This part joins a drone's landing leg to the underside of its body. Positions are from the leg's centre in plan, x outboard. The leg, an aluminium tube, is welded below; its cut end is an oval 42 mm long in x and 40 mm wide. Three bolts with M8 ends come down through the body, at x −31, y 0 and at x 37, y ±27. The first has a 10 mm shoulder that ends 1 mm below the body's face, or a little lower, followed by 13 mm of thread; the other two reach 11 mm down. A lifting eye with a 30 mm foot stands at x 67, y 43 or −43. A hard landing brings 1,410 N upward and about 30 N m. The need is 160 a year, outdoors.

The landing moment is small for this bolt spread: 30 N m over 68 mm is about 450 N. Thread length sets the thickness instead. I take 12 mm of 6061, which welds to the leg, and tap the three M8 holes right in it, so no nuts are needed beside the tube.

The shoulder bolt must clamp the body before its shoulder touches bottom. A 90° countersink, 14 mm wide, gives the 10 mm shoulder 2 mm of depth, twice what it nominally uses. Below it 9 mm of thread remain, more than one diameter.

The blank is laser-cut, 92 × 78 mm, and narrows towards the single bolt. Its outer corners are 12 mm arcs about the two screws, which leaves 7 mm to the lifting eye. The inner hole stands 6 mm from the tube, room for the weld. Holes are finished after welding, as heat would pull them out of place.

The part in CadQuery (millimetres):

```python
"""Leg flange."""

from math import cos, radians, sin, tan
import cadquery as cq

ARM_Z = 1190                        # arm axes above the ground
APEX_X, APEX_Y = 380, 200           # apex of a V, where its two arm axes cross
SIDE_HEADING = 77
BEAM = 60
ROOT_BOLTS = (82, 143, 205)
FIT_SINK_D = 14
BOTTOM_T = 3
FLOOR_Z = ARM_Z - BEAM / 2
UNDER_Z = FLOOR_Z - BOTTOM_T
TRACK = 1680
TYRE_D = 50
SKID_Z = TYRE_D / 2
SPLAY = 19.5
LEG_Y = APEX_Y + ROOT_BOLTS[1] * sin(radians(SIDE_HEADING))
LEG_FLANGE_T, LEG_BOLT_X, LEG_BOLT_Y, LEG_FLANGE_R = 12, 480, 27, 12
LEG_TOP_Z = UNDER_Z - LEG_FLANGE_T


def station(heading, along, across=0):
    """A place in plan, measured from the apex of the +x +y corner along and across one of its arms."""
    a = radians(heading)
    return APEX_X + along * cos(a) - across * sin(a), APEX_Y + along * sin(a) + across * cos(a)


def leg_x(z):
    return TRACK / 2 - (z - SKID_Z) * tan(radians(SPLAY))


LEG_BOLTS = [station(SIDE_HEADING, ROOT_BOLTS[1]), (LEG_BOLT_X, LEG_Y - LEG_BOLT_Y), (LEG_BOLT_X, LEG_Y + LEG_BOLT_Y)]

LEG_FLANGE_SPOTS = [(x - leg_x(LEG_TOP_Z), y - LEG_Y) for x, y in LEG_BOLTS]


def make_leg_flange():
    (inner, _), (outer, _), _ = LEG_FLANGE_SPOTS
    side = [(outer + LEG_FLANGE_R, LEG_BOLT_Y + LEG_FLANGE_R), (-10, LEG_BOLT_Y + LEG_FLANGE_R), (inner - LEG_FLANGE_R, 16)]
    return (
        cq.Workplane("XY")
        .polyline(side + [(x, -y) for x, y in reversed(side)])
        .close()
        .extrude(LEG_FLANGE_T)
        .edges("|Z")
        .fillet(LEG_FLANGE_R)
        .faces(">Z")
        .workplane(origin=(0, 0, 0))
        .pushPoints(LEG_FLANGE_SPOTS[1:])
        .hole(8)
        .pushPoints(LEG_FLANGE_SPOTS[:1])  # clears the fitted bolt's shoulder
        .cskHole(8, FIT_SINK_D, 90)
    )


result = make_leg_flange()
```
